We need the main body of a sewer crawler, 150 a year. Datum: middle of the rear axle, x right, y forward, z up.

- Flanks, x ±31: gear covers 260 mm long, located by 3 mm dowels at y −15.5 and 235.5, z 15.5. Axles at y 0, 110 and 220, in 24 x 6 mm bearings. Six 8 mm gear pins a side, every 27.5 mm between axles.
- Lift shaft across at y 14, z 27.5, in 12 mm bushes.
- Lid at z 36. Belly hatch at z −20, 46 x 77 mm, centred on y 172. Tail block at y −20.
- Inside: two drive blocks resting at z 10, 45 mm wide at y 84 to 134.5, and 42 mm wide at y −5 to 38, its middle, 22 mm wide, hanging down to z −4.5, with a 22 mm motor at the same depth in front of it, to y 82.5; 34 mm worm wheels on the middle axle; a circuit board 44 x 94 mm; a brake resistor screwed down at x −8, y 216, z −11; four posts for the modem at x ±18, y 45 and 67, z 10.

It holds 0.7 bar of gas and stands 10 m of water. Weight helps its grip.

The body must be tight, heavy and accurate across both flanks. I mill it from one block of stainless 304: no weld or casting pore can leak, scratches don't rust, and the weight gives grip.

The flanks are 8 mm thick beside the main bay, which takes bearing seats, pins and lift bushes. Behind the front bearings 1.5 mm is left, and 1 mm behind the front pins.

A ledge at z 10 carries both drive blocks. Below it, separate wells take the lift drive, the worm wheels and the boards. The worm well goes down to z −17.5, which clears the 34 mm wheels by 0.5 mm and leaves a 2.5 mm floor. Ten metres of water stress that floor by 0.1 × 35²/(2 × 2.5²) = 10 MPa.

Pocket corners have 6.5 mm radii for a stout cutter. The belly rises 7° toward the tail between the gear cases.

The part in build123d (millimetres):

```python
"""Chassis."""

import functools
import math
from build123d import *

X, Y, Z = Vector(1, 0, 0), Vector(0, 1, 0), Vector(0, 0, 1)
SIDES = (-1, 1)
LEAD = 0.3  # lead-in on seats and shaft ends
SNUG = 0.02  # off the hole of a bought pin or bush
SLIDE = 0.01
DOWEL_HOLE = 3 - SNUG
PITCH = {1.6: 0.35, 2: 0.4, 2.5: 0.45, 3: 0.5, 4: 0.7, 5: 0.8, 6: 1}
WHEELBASE = 220
HULL_X, KEEL_R, DECK_Z = 31, 20, 36
MID_Y = WHEELBASE / 2
TUNNEL_X, TUNNEL_Z, TUNNEL_SLOPE, TUNNEL_FLANK = 13.5, -6.5, 7, 30  # its run-out into the keel
TUNNEL = Plane((0, -KEEL_R, TUNNEL_Z), X, Y.rotate(Axis.X, -TUNNEL_SLOPE))
BAY_X, BAY_Y, BAY_R, LEDGE_Z = 23, (-11, 231), 6.5, 10
WELLS = {"lift": (13, BAY_Y[0], 85, -5), "worm": (21, 92.5, 127.5, -17.5), "board": (BAY_X, 133.5, BAY_Y[1], -8), "resistor": (20, 200, 228, -11)}  # half width, from, to, floor
RESISTOR_AT = Vector(-8, 216, WELLS["resistor"][3])
HATCH_Y = 172
HATCH_L = 77
SEAL_OFFSET = 1.7
RIM_SCREW_X = 28
LID_SCREWS = [(s * RIM_SCREW_X, MID_Y + 50 * k) for s in SIDES for k in (-2.5, -1.5, -0.5, 0.5, 1.5, 2.5)]
SOLE_SCREWS = [(s * RIM_SCREW_X, 28 * k) for s in SIDES for k in (-1.5, -0.5, 0.5, 1.5)]
MODULE = 1.25
TEETH = 22
STEP = MODULE * TEETH
STATIONS = [STEP * k for k in range(9)]
AXLE_YS = STATIONS[::4]
IDLER_YS = [y for y in STATIONS if y not in AXLE_YS]
IDLER_PIN = (8, 20)
IDLER_PIN_HOLE_L = 7
CASE_R = 15.5
CUSP_Z = 16.5
COVER_SCREWS = [(STEP * k, s * CUSP_Z) for k in (-3.5, -2.5, -0.5, 0.5, 2.5, 3.5) for s in SIDES]
COVER_DOWELS = [(s * (WHEELBASE / 2 + CASE_R), CASE_R) for s in SIDES]  # beyond the wheel axles, in reamed holes: they keep an axle's two bearings in line
BEARINGS = {"6901": (12, 24, 6), "719/8": (8, 19, 6), "6802": (15, 24, 5), "6800": (10, 19, 5), "6700": (10, 15, 4)}
AXLE_D, INNER_SEAT_D, INNER_SEAT_L = BEARINGS["6901"]
RELIEF_D = 20
AXLE_HOLE_D = 14
WORM_MODULE = 1.5
WORM_D = 12
WORM_TEETH = 20
WORM_CENTRES = (WORM_D + WORM_MODULE * WORM_TEETH) / 2
DRIVE_FEET, DRIVE_DOWELS = [(s * x, y) for x, y in ((19.5, -23), (19.8, 21.8)) for s in SIDES], [(s * 13, -23) for s in SIDES]
LIFT_FEET, LIFT_DOWELS = [(s * 17, y) for s in SIDES for y in (-11, 11)], [(s * 17, 0) for s in SIDES]
LIFT_Y = 14
LIFT_Z = 27.5
BUSH_D = 12
BUSH_L = HULL_X - BAY_X
LIFT_WORM = Vector(0, LIFT_Y, LIFT_Z - WORM_CENTRES)
TAIL_SCREWS = [(s * x, z) for s in SIDES for x, z in ((22.4, 22), (13, 2.5))]
TAIL_DOWELS = [(s * 15, 31) for s in SIDES]
TAIL_WIRE_D = 6
DOME_Z = 20.5
MODEM_Y = 56
MODEM_HOLES = [(s * 18, k * 11) for s in SIDES for k in SIDES]


def facing(point, way, x_dir=None):
    """A place with its z along way."""
    return Location(Plane(Vector(point), x_dir or (X if abs(way.X) < 0.5 else Y), way))


def holes(points, way, d, depth, lead=0):
    with Locations(*[facing(p, way) for p in points]):
        Hole(d / 2, depth)
        if lead:
            Cone(d / 2, d / 2 + lead, lead, align=(Align.CENTER, Align.CENTER, Align.MAX), mode=Mode.SUBTRACT)


def tapped(points, way, size, depth, pitch=None):
    """Blind threads; the tap drill goes two pitches deeper."""
    pitch = pitch or PITCH[size]
    with Locations(*[facing(p, way) for p in points]):
        CounterBoreHole((size - pitch) / 2, size / 2, depth, depth + 2 * pitch)


def rounded(half_width, y0, y1, radius, grow=0):
    with BuildSketch() as outline:
        with Locations((0, (y0 + y1) / 2)):
            RectangleRounded(2 * (half_width + grow), y1 - y0 + 2 * grow, radius + grow)
    return outline.sketch


def hatch_seal(grow):
    return rounded(BAY_X, -HATCH_L / 2, HATCH_L / 2, BAY_R, SEAL_OFFSET + grow)


def chassis_profile():
    with BuildSketch(Plane.YZ) as profile:
        with Locations((MID_Y, 0)):
            SlotCenterToCenter(WHEELBASE, 2 * KEEL_R)
            Rectangle(WHEELBASE + 2 * KEEL_R, DECK_Z, align=(Align.CENTER, Align.MIN))
    return profile.sketch


@functools.cache
def make_chassis():
    with BuildPart() as chassis:
        extrude(chassis_profile(), HULL_X, both=True)
        with BuildSketch(TUNNEL):  # tunnel between the gear cases
            flare = TUNNEL_X + KEEL_R * math.tan(math.radians(TUNNEL_FLANK))
            Polygon((-TUNNEL_X, 0), (TUNNEL_X, 0), (flare, KEEL_R), (-flare, KEEL_R), align=None)
        extrude(amount=WHEELBASE, both=True, mode=Mode.SUBTRACT)
        extrude(Pos(Z=LEDGE_Z) * rounded(BAY_X, *BAY_Y, BAY_R), DECK_Z, mode=Mode.SUBTRACT)
        for half, y0, y1, floor in WELLS.values():
            extrude(Pos(Z=floor) * rounded(half, y0, y1, BAY_R), DECK_Z, mode=Mode.SUBTRACT)
        extrude(Pos(0, HATCH_Y, -KEEL_R) * hatch_seal(-SEAL_OFFSET), KEEL_R, mode=Mode.SUBTRACT)
        for s in SIDES:
            side = lambda points: [(s * HULL_X, y, z) for y, z in points]
            holes(side((y, 0) for y in AXLE_YS), X * s, INNER_SEAT_D + SLIDE, INNER_SEAT_L, LEAD)
            holes(side((y, 0) for y in AXLE_YS), X * s, RELIEF_D, INNER_SEAT_L + 0.5)
            holes(side([(MID_Y, 0)]), X * s, AXLE_HOLE_D, HULL_X - WELLS["worm"][0] + 1)
            holes(side((y, 0) for y in IDLER_YS), X * s, IDLER_PIN[0] - SNUG, IDLER_PIN_HOLE_L, LEAD)
            holes(side([(LIFT_Y, LIFT_Z)]), X * s, BUSH_D, BUSH_L + 1, LEAD)
            holes(side((MID_Y + y, z) for y, z in COVER_DOWELS), X * s, DOWEL_HOLE, 5, LEAD)
            tapped(side((MID_Y + y, z) for y, z in COVER_SCREWS), X * s, 3, 5.3)
        tapped([(x, y, DECK_Z) for x, y in LID_SCREWS], Z, 3, 7)
        tapped([(x, HATCH_Y + y, -KEEL_R) for x, y in SOLE_SCREWS], -Z, 3, 6)
        tapped([(x, MID_Y + y, LEDGE_Z) for x, y in DRIVE_FEET], Z, 3, 9)
        tapped([(x, LIFT_WORM.Y + y, LEDGE_Z) for x, y in LIFT_FEET] + [(x, MODEM_Y + y, LEDGE_Z) for x, y in MODEM_HOLES], Z, 3, 6)
        holes([(x, MID_Y + y, LEDGE_Z) for x, y in DRIVE_DOWELS] + [(x, LIFT_WORM.Y + y, LEDGE_Z) for x, y in LIFT_DOWELS], Z, DOWEL_HOLE, 5.5, LEAD)
        tapped([RESISTOR_AT], Z, 3, 5.7)
        tapped([(x, -KEEL_R, z) for x, z in TAIL_SCREWS], -Y, 3, 6.8)
        holes([(x, -KEEL_R, z) for x, z in TAIL_DOWELS], -Y, DOWEL_HOLE, 5, LEAD)
        holes([(0, -KEEL_R, DOME_Z)], -Y, TAIL_WIRE_D, KEEL_R)
    return chassis.part


result = make_chassis()
```
